- Job: carries the fixed lower pivot of a levelling link on a robot's turntable.
- Datum: the pivot's axis, at the front face of the pin's seat. x points forward, y up, z toward the link.
- The pin is 60 mm thick and sits in a seat from z = 0 to -65. A cover of 100 mm closes the back with six M6 screws on an 86 circle and draws the pin tight.
- The link's eye, 53 mm in radius, turns in front of the seat from z = 5.
- The turntable offers a level pad at y = -233, with M10 threads at x = -96, -27 and 42, in rows at z = -82 and 14. Two 10 mm dowels stand at x = -62 and 8, z = -82.
- Worst load, when an end stop is hit: 80 kN, forward and down at 45°, acting at z = 40.
- Dusty hall; 150 a year.

80 kN at 45° is 57 kN forward and 57 kN down. The forward part tips the post over its front edge; the downward part holds it back. That leaves about 57 x (0.233 - 0.062) = 9.7 kN m for the screws, or some 25 kN in the worse of the rear pair, as the load also overhangs the foot by 12 mm toward the link. A class 12.9 M10 carries that.

I cast it in ductile iron, parted across its thickness so that both halves draw. The body widens toward the rear at its foot, where the screws pull. The head leaves about 25 mm of iron round the 60 mm seat, which is cored and then bored right through.

Two pockets from the back, 28 mm deep with a rib between them, take out iron and leave a 33 mm web on the side of the link. The foot is 22 mm thick. Ledges are milled on both sides, so that all six screw heads bear on flat metal and a key reaches them from above.

The model, in build123d:

```python
"""Post. Its origin is on the pivot's axis, 125 behind the front face of the pin's seat: that face is at z = 125 here."""

import math
from functools import cache
from typing import NamedTuple
from build123d import *

BASE_Z = 530
TABLE_Z = BASE_Z + 295  # underside of the turntable
SHOULDER_X, SHOULDER_H = 250, 640
ROCKER_ARM = 425
REAR_ANGLE = 153
DRAFT, STOCK, PRINT = 1.5, 3, 40  # degrees; machining stock; length of a core print
LEAD = 1  # lead-in chamfer of a bore
PITCH = {3: 0.5, 4: 0.7, 5: 0.8, 6: 1, 8: 1.25, 10: 1.5, 12: 1.75, 16: 2, 20: 2.5}
CLEARANCE = {3: 3.4, 4: 4.5, 5: 5.5, 6: 6.6, 8: 9, 10: 11, 12: 13.5, 16: 17.5, 20: 22}
PIN_ROOT, ROOT_DEPTH = 60, 65
HOST = (60, 125)  # levels of the head's back and front face
EYE_R = 53
CAP_D = 100
CAP_PCD = 86
PEDESTAL_TOP = 305
POST_X, POST_SCREW_LEVELS, POST_SCREW_X, POST_FOOT_T = (-116, 62), (43, 139), (-96, -27, 42), 22


def polar(start, length, angle):
    return start[0] + length * math.cos(math.radians(angle)), start[1] + length * math.sin(math.radians(angle))


SHOULDER = (SHOULDER_X, BASE_Z + SHOULDER_H)
POST_PIN = polar(SHOULDER, ROCKER_ARM, REAR_ANGLE)
POST_FOOT = TABLE_Z + PEDESTAL_TOP - POST_PIN[1]
X, Y, Z = Vector(1, 0, 0), Vector(0, 1, 0), Vector(0, 0, 1)


def seat(at, out):
    """The frame on a face: z points out of it."""
    along = Y if abs(out.X) > 0.9 else X
    return Plane(origin=at, x_dir=along - out * along.dot(out), z_dir=out).location


def spot(place, x=0, y=0, z=0):
    return (place * Pos(x, y, z)).position


def ring(place, d, count, start=0):
    return [spot(place, *polar((0, 0), d / 2, start + 360 * k / count)) for k in range(count)]


def path(arcs, plane):
    """The closed wire through arcs (start, middle, end), joined by straight lines; a sharp corner has no middle."""
    edges, at = [], lambda p: plane.from_local_coords(tuple(p))
    for (start, middle, end), (following, _, _) in zip(arcs, arcs[1:] + arcs[:1]):
        if middle:
            edges.append(Edge.make_three_point_arc(at(start), at(middle), at(end)))
        edges.append(Edge.make_line(at(end), at(following)))
    return Wire(edges)


def outline(corners, plane=Plane.XY):
    """A polygon of corners (x, y, radius)."""
    if sum(a[0] * b[1] - a[1] * b[0] for a, b in zip(corners, corners[1:] + corners[:1])) < 0:
        corners = corners[::-1]
    arcs, points = [], [Vector(c[0], c[1]) for c in corners]
    for k, (here, (_, _, r)) in enumerate(zip(points, corners)):
        a, b = (points[k - 1] - here).normalized(), (points[(k + 1) % len(points)] - here).normalized()
        half = math.acos(a.dot(b)) / 2
        reach = r / math.tan(half)
        arcs.append((here + a * reach, here + (a + b).normalized() * (r / math.sin(half) - r), here + b * reach) if r else (here, None, here))
    return Face(path(arcs, plane))


def belt(circles, plane=Plane.XY):
    """The outline that a belt takes, anticlockwise, round circles (x, y, radius); a negative radius is a hollow."""
    normals = []
    for (x0, y0, r0), (x1, y1, r1) in zip(circles, circles[1:] + circles[:1]):
        normals.append(math.degrees(math.atan2(y1 - y0, x1 - x0) - math.acos((r0 - r1) / math.hypot(x1 - x0, y1 - y0))))
    arcs = []
    for k, (x, y, r) in enumerate(circles):
        turn = (normals[k] - normals[k - 1]) % 360 if r > 0 else -((normals[k - 1] - normals[k]) % 360)
        arcs.append(tuple(Vector(*polar((x, y), r, normals[k - 1] + turn * part)) for part in (0, 0.5, 1)))
    return Face(path(arcs, plane))


def oblong(x, y, length, width, r, angle=0):
    return Pos(x, y) * Rot(0, 0, angle) * outline([(-length / 2, -width / 2, r), (length / 2, -width / 2, r), (length / 2, width / 2, r), (-length / 2, width / 2, r)])


def slab(face, start, end, edge=0, draft=DRAFT):
    """The face, carried from level start to level end with draft, and rounded there."""
    up = Z * abs(end - start)
    body = Solid.extrude_taper(face, up, draft) if draft else Solid.extrude(face, up)
    if edge:
        body = body.fillet(edge, body.faces().sort_by(Axis.Z)[-1].edges())
    return Pos(0, 0, start) * (body if end > start else body.mirror(Plane.XY))


def parted(face, low, parting, high, edge=0, draft=DRAFT):
    return [slab(face, parting, low, edge, draft), slab(face, parting, high, edge, draft)]


def revolved(profile, place=Location()):
    """A round body from corners (radius, z) or (radius, z, rounding)."""
    return place * Solid.revolve(outline([(*p, 0)[:3] for p in profile], Plane.XZ), 360, Axis.Z)


def rod(d, start, end, place=Location()):
    return place * Solid.make_cylinder(d / 2, abs(end - start), Plane.XY.offset(min(start, end)))


def boss(at, r, low, parting, high, edge=2, draft=DRAFT):
    """A round boss of radius r at the parting, with draft to either end."""
    lean = lambda z: (r - abs(z - parting) * math.tan(math.radians(draft)), z, edge if z != parting else 0)
    return revolved([(0, low), *[lean(z) for z in sorted({low, parting, high})], (0, high)], Pos(*at))


class Cut(NamedTuple):
    """A machined feature, at each of its spots. The tool comes from the side that out points to."""
    kind: str  # face, edge, bore, hole, counterbore, tap or ream
    name: str
    spots: list
    out: Vector
    d: object  # a diameter; for a face also (length, width, angle); for an edge also its corners
    depth: float  # of a face: how much is cleared above it
    more: float = 0  # face: the opening left in its middle; bore: its size before; tap: its pitch; edge: its side


def face(name, spots, out, d, opening=0, clear=STOCK + 1):
    return Cut("face", name, [Vector(p) for p in spots], out, d, clear, opening)


def bore(name, spots, out, d, depth, before=None):
    return Cut("bore", name, [Vector(p) for p in spots], out, d, depth, d - 2 * STOCK if before is None else before)


def hole(name, spots, out, d, depth):
    return Cut("hole", name, [Vector(p) for p in spots], out, d, depth)


def tap(name, spots, out, d, depth, pitch=0):
    return Cut("tap", name, [Vector(p) for p in spots], out, d, depth, pitch or PITCH[d])


def ream(name, spots, out, d, depth):
    return Cut("ream", name, [Vector(p) for p in spots], out, d, depth)


def drilled(cut):
    """The drill for a hole, a thread or a reamed hole: its diameter and the depth of its full diameter."""
    if cut.kind == "tap":
        return round(cut.d - cut.more + 0.001, 1), cut.depth + 3 * cut.more
    return (round(cut.d - (0.5 if cut.d > 13 else 0.2), 1), cut.depth + 0.5) if cut.kind == "ream" else (cut.d, cut.depth)


def tool_shape(cut):
    if cut.kind == "face" and isinstance(cut.d, tuple):
        return slab(oblong(0, 0, *cut.d[:2], 9, cut.d[2]), 0, cut.depth, draft=0)
    if cut.kind == "edge" and isinstance(cut.d, list):
        grown, low = lambda by: Face(outline(cut.d).outer_wire().offset_2d(by)), -cut.depth - 0.5
        return slab(grown(1), low, 0.5, draft=0) - slab(grown(0.5), low, 0.5, draft=45) if cut.more > 0 else slab(grown(-low), 0.5, low, draft=45)
    r = cut.d / 2
    if cut.kind == "edge":
        return revolved([(r - cut.depth - 0.5, 0.5), (r + 0.5, -cut.depth - 0.5), (r + 0.5, 0.5)])
    if cut.kind == "face":
        return revolved([(cut.more / 2, 0), (r, 0), (r, cut.depth), (cut.more / 2, cut.depth)])
    if cut.kind == "bore":
        return revolved([(0, 0.5), (r + LEAD + 0.5, 0.5), (r, -LEAD), (r, -cut.depth), (0, -cut.depth)])
    if cut.kind == "counterbore":
        return rod(cut.d, 0.5, -cut.depth)
    d, depth = drilled(cut)
    steps = [(r, -cut.depth), (d / 2, -cut.depth)] if cut.kind != "hole" else []
    return revolved([(0, 0.5), (r, 0.5), *steps, (d / 2, -depth), (0, -depth - 0.3 * d)])


def machine(cuts):
    """Takes the features off the piece that is being built."""
    for kind in ("face", "edge", "bore", "counterbore", "hole", "tap", "ream"):
        for cut in cuts:
            if cut.kind == kind:
                shape = tool_shape(cut)
                add([seat(p, cut.out) * shape for p in cut.spots], mode=Mode.SUBTRACT, clean=False)


def host_cuts(at):
    """The through seat of a link pin, with the screws of its cover."""
    back, front = (Vector(*at, z) for z in HOST)
    return [face("pin boss", [front], Z, 2 * EYE_R + 22, 48), face("pin boss", [back], -Z, CAP_D + 4, 48), bore("pin seat", [front], Z, PIN_ROOT, ROOT_DEPTH + 1),
            tap("cover screws", ring(seat(back, -Z), CAP_PCD, 6, 30), -Z, 6, 17)]


POST_SCREWS = [(x, level) for x in POST_SCREW_X for level in POST_SCREW_LEVELS]
POST_PARTING = 91


@cache
def post_body():
    foot = POST_FOOT + POST_FOOT_T
    with BuildPart() as body:
        add(parted(outline([(POST_X[0] + 8, foot - 8, 6), (POST_X[1] - 2, foot - 8, 6), (POST_X[1] - 2, 60, 58), (-54, 60, 52), (-56, -48, 6), (-72, -58, 8)]), HOST[0] + 1, POST_PARTING, HOST[1] - 3, 4))
        add(boss((0, 0), 56, HOST[0] - STOCK, POST_PARTING, HOST[1] + STOCK))
        add(parted(oblong(sum(POST_X) / 2, (POST_FOOT + foot) / 2, POST_X[1] - POST_X[0] + 4, POST_FOOT_T + 2 * STOCK, 4), 29, POST_PARTING, 153, 2, 1))
        for pocket in ([(-30, -84, 13), (-62, foot + 28, 13), (-30, foot + 28, 13)], [(10, -84, 13), (10, foot + 28, 13), (28, foot + 28, 13), (26, -84, 13)]):  # with a rib between them
            add(slab(belt(pocket), HOST[0] - 5, POST_PARTING - 2, 6, 4), mode=Mode.SUBTRACT)
    return body.part.solid()


def post_cores():
    return [rod(PIN_ROOT - 2 * STOCK, HOST[0] - PRINT, HOST[1] + PRINT)]


def post_cuts():
    middle, ledge = sum(POST_X) / 2, POST_FOOT + POST_FOOT_T + 12
    return [face("foot", [(middle, POST_FOOT, POST_PARTING)], -Y, (196, 140, 0)), *host_cuts((0, 0)),
            *[face("screw ledge", [(middle, ledge, level)], out, (210, 24, 0), clear=30) for level, out in ((HOST[1], Z), (HOST[0] - STOCK, -Z))],
            hole("foot screws", [(x, POST_FOOT, level) for x, level in POST_SCREWS], -Y, CLEARANCE[10], POST_FOOT_T + 1),
            ream("dowels", [(x, POST_FOOT, POST_SCREW_LEVELS[0]) for x in (-62, 8)], -Y, 10, 12)]


with BuildPart() as post:
    add(post_body())
    add(post_cores(), mode=Mode.SUBTRACT)
    machine(post_cuts())

result = post.part
```
